A driverless stacker rests on two support legs, and its forks come down over them. Design the one on the far side, up to the separate box that holds its load rollers. X is from the body's rear face, y from the leg's own centre line (positive outward), z from the floor.
- Root wall at x −118; roller box, 120 wide, at x 740, z 22 to 72. The body's rear wall stands on top at x −10 to 0, and a cross member meets the inner side, y −60, at x −20 to 175.
- The rollers push up 8.4 kN at x 882.
- The mast's foot stands on top at z 72: x 40 to 165, y 57 to 97. Its two M12 bolts are at x 60.5 and 144.5, y 76, and reach 20 mm below that face.
- From x 210 forward, carriage and fork leave a space 134 wide and 78 high above the floor.
- Floor joints up to 5 mm, indoors. We need 150 a year.

The leg is a cantilever in a very low space. Plate of 50 mm lies between 22 and 72 mm, which clears the floor joints and leaves 6 mm under the fork. A width of 120 leaves 7 mm each side.

The mast's foot sits further out than that, so the root is widened to y = 97 as far as x = 165. It then tapers at 45 degrees and reaches full slimness at x = 202, just before the carriage comes down at 210. The bending stress there is 8,400 x (882 − 202) / (120 x 50² / 6) = 114 MPa, about a third of S355's yield.

The outline is plasma-cut in one piece, which costs less than welding a foot bracket to a straight bar. The M12 threads are blind, 28 mm deep, so the underside stays closed.

The part in CadQuery (millimetres):

```python
"""Far leg."""

import cadquery as cq

PITCH = {3: 0.5, 4: 0.7, 5: 0.8, 6: 1, 8: 1.25, 10: 1.5, 12: 1.75, 16: 2}
ROOT_WALL_X = (-130, -118)
LEG_Y, LEG_W, LEG_Z, LEG_X, LEG_ROOT_Y = 240, 120, (22, 72), (ROOT_WALL_X[1], 1005), 337
ROLLER_BOX_X = 740
MAST_X = 102.5
CHANNEL_W = 125
MAST_REAR = MAST_X + CHANNEL_W / 2
FOOT_BOLT_Y = 316
FOOT_BOLT_XS = (-42, 42)


def tapped(body, d, depth, places):
    """Blind threads down from the workplane, drilled two and a half pitches deeper."""
    drill = round(d - PITCH[d] + 0.01, 1)
    return (
        body.pushPoints(places)
        .hole(d, depth)
        .pushPoints(places)
        .hole(drill, depth + 2.5 * PITCH[d])
    )


side = 1

half, root = LEG_W / 2, LEG_ROOT_Y - LEG_Y
points = [(LEG_X[0], -half), (ROLLER_BOX_X, -half), (ROLLER_BOX_X, half), (MAST_REAR + root - half, half), (MAST_REAR, root), (LEG_X[0], root)]
leg = (
    cq.Workplane("XY")
    .workplane(offset=LEG_Z[0])
    .polyline([(x, side * y) for x, y in points])
    .close()
    .extrude(LEG_Z[1] - LEG_Z[0])
)

result = tapped(
    leg.faces(">Z").workplane(origin=(0, 0, LEG_Z[1])),
    12,
    28,
    [(MAST_X + dx, side * (FOOT_BOLT_Y - LEG_Y)) for dx in FOOT_BOLT_XS],
)
```
